The battery hatch of an outdoor washing robot has a raised rim, and a shallow sheet lid closes over it. This seal goes between them.

- The rim is 3 mm thick. Its centre line is a rectangle of 404 × 184 mm with 12 mm corner radii. Its top is dressed flush.
- With the lid shut, the lid's underside lies 4 mm above the rim.
- The underside is flat over 422 × 200 mm, centred on the rim; beyond that it curves into the skirts.
- Two hinges on one short side and a single M4 thumb screw on the other hold the lid, so closing must take little force.
- Water jets to IP65, sun, frequent opening.
- One per robot, 150 a year.

With one thumb screw to pull the lid down, the seal must be soft and must forgive a lid that is not quite parallel. Closed-cell foam does both, and does not soak up water. I take it 6 mm thick: the rim sinks 2 mm into it, a third of its height, and there is still squeeze if the lid stands a millimetre high.

The band is 13 mm wide on the rim's centre line, so it reaches 5 mm past the metal on each side. That covers errors in hinge position and welding. Its outside, 417 × 197 mm, stays on the flat of the lid, so it can be glued down without riding up the bends.

I keep it in one piece with rounded corners, because every butt joint is a possible leak. A steel-rule die cuts it in one stroke and costs little.

The model, in CadQuery:

```python
"""Lid gasket."""

import cadquery as cq

HATCH_L = 396
HATCH_W = 176
COAMING_R = 12
COAMING_SET = 4
COAMING_L, COAMING_W = HATCH_L + 2 * COAMING_SET, HATCH_W + 2 * COAMING_SET
GASKET_W, GASKET_T = 13, 6

opening = (
    cq.Workplane("XY")
    .rect(COAMING_L - GASKET_W, COAMING_W - GASKET_W)
    .extrude(GASKET_T)
    .edges("|Z")
    .fillet(COAMING_R - GASKET_W / 2)
)

gasket = (
    cq.Workplane("XY")
    .rect(COAMING_L + GASKET_W, COAMING_W + GASKET_W)
    .extrude(GASKET_T)
    .edges("|Z")
    .fillet(COAMING_R + GASKET_W / 2)
    .cut(opening)
)

result = gasket
```
